Each side of our robot's head ends in a round ear, and a small green light should show in it. The ear is split through its axis, and the halves close round this part. Measured outward from the inner face of the seat: a groove 8.2 mm across runs from 0 to 1.2, then an opening of 7.2 mm runs to the ear's end at 2.1. Behind the seat a hole of 5.8 mm lets in light from a bulb in the head. A raised forearm passes 5 mm outside the ear's end. Children will press on the part and pick at it, and it must stay in after a fall from 0.85 m. Two to a toy, 200,000 a year.

This is a button that must glow and can't be picked out. I mould it solid in green polystyrene: at 7 mm across and 2.5 mm thick there is nothing to gain from coring it, and a solid piece is harder to crack.

A flange of 8 × 1 mm lies in the groove with 0.1 mm of play a side and reaches 0.4 mm behind the edge of the opening. Pressing in is stopped by the shoulder round the 5.8 mm hole. The halves of the ear hold it, so there is no cement to cloud the face.

The front edge stands just past the ear's end and the middle is domed 0.4 mm further. That catches the light from the side and leaves little edge for a fingernail. The gate is on the flange, out of sight.

The model, in CadQuery:

```python
"""Ear lens. Its flange is trapped in the ear.

z = 0 is the flange's inner face, 0.1 outward of the seat's when the play is shared; z points out of the ear.
EAR_END and EAR_FLANGE_X are measured from the middle of the head.
"""

import math

import cadquery as cq

EAR_END = 30.5
EAR_LENS_D = 7
EAR_FLANGE, EAR_FLANGE_X = (8, 1), 28.5

r, high = EAR_LENS_D / 2, EAR_END - EAR_FLANGE_X + 0.1
rim, top = r - 0.03, high + 0.4

# The dome is a sphere centred on the axis, through the rim and the top
dome_r = (rim**2 + (top - high) ** 2) / (2 * (top - high))
half = math.asin(rim / dome_r) / 2

result = (
    cq.Workplane("XZ")
    .moveTo(0, 0)
    .lineTo(EAR_FLANGE[0] / 2, 0)
    .lineTo(EAR_FLANGE[0] / 2, EAR_FLANGE[1])
    .lineTo(r, EAR_FLANGE[1])
    .lineTo(rim, high)
    .threePointArc((dome_r * math.sin(half), top - dome_r * (1 - math.cos(half))), (0, top))
    .close()
    .revolve(360, (0, 0), (0, 1))
)
```
